- Needed: 800 a year, 16 in each robot.
- The frame is welded from square steel tube, 25 × 25 mm with a 1.5 mm wall. Bolts pass straight through it to hold the deck, the bumpers and the covers.
- This part keeps a tube from being squeezed flat where a bolt is tightened.
- Datum: the bolt's axis, at the tube's lower face. The upper face lies 25 mm above it. Parts bolted on lie flat against both faces.
- Bolts are M6 or M5. An M6 clamps with about 6 kN.
- The tube is 22 mm wide inside. Its holes can be made to suit.
- Road spray; coated with the frame.

A 1.5 mm tube wall dishes under 6 kN and the bolt then works loose, so the force needs a straight path from face to face. A piece of S235 tube, 10 mm outside with a 1.5 mm wall, gives it. Its section is π/4 × (10² − 7²) = 40 mm², so 6 kN makes 150 MPa, under the steel's 235.

The 7 mm bore leaves an M6 half a millimetre all round, and takes an M5 as well, so one part serves every place. It is the same weldable steel as the frame.

The length is 25 mm, flush with both faces of the tube. At 800 a year, a square saw cut from stock tube is all the shaping it gets.

The model, in build123d:

```python
"""Crush sleeve."""

from functools import cache
from build123d import *

TUBE = 25
SLEEVE = (10, 1.5)
X, Y, Z = Vector(1, 0, 0), Vector(0, 1, 0), Vector(0, 0, 1)
ADD = Mode.ADD
CUT = Mode.SUBTRACT
STANDING = (Align.CENTER, Align.CENTER, Align.MIN)


def at(origin, z=Z, x=None):
    """A place with its own z and x directions."""
    z = Vector(z).normalized()
    x = Vector(x) if x is not None else (X if abs(z.X) < 0.9 else Y)
    return Plane(origin=origin, z_dir=z, x_dir=x - z * x.dot(z)).location


def rods(d, length, starts, along=Z, mode=ADD):
    with Locations(*[at(p, along) for p in starts]):
        Cylinder(d / 2, length, align=STANDING, mode=mode)


def holes(d, depth, starts, along=-Z):
    rods(d, depth, starts, along, CUT)


@cache
def make_crush_sleeve():
    """Welded into a tube wherever a bolt goes through it."""
    with BuildPart() as tube:
        rods(SLEEVE[0], TUBE, [(0, 0, 0)])
        holes(SLEEVE[0] - 2 * SLEEVE[1], TUBE, [(0, 0, TUBE)])
    return tube.part


result = make_crush_sleeve()
```
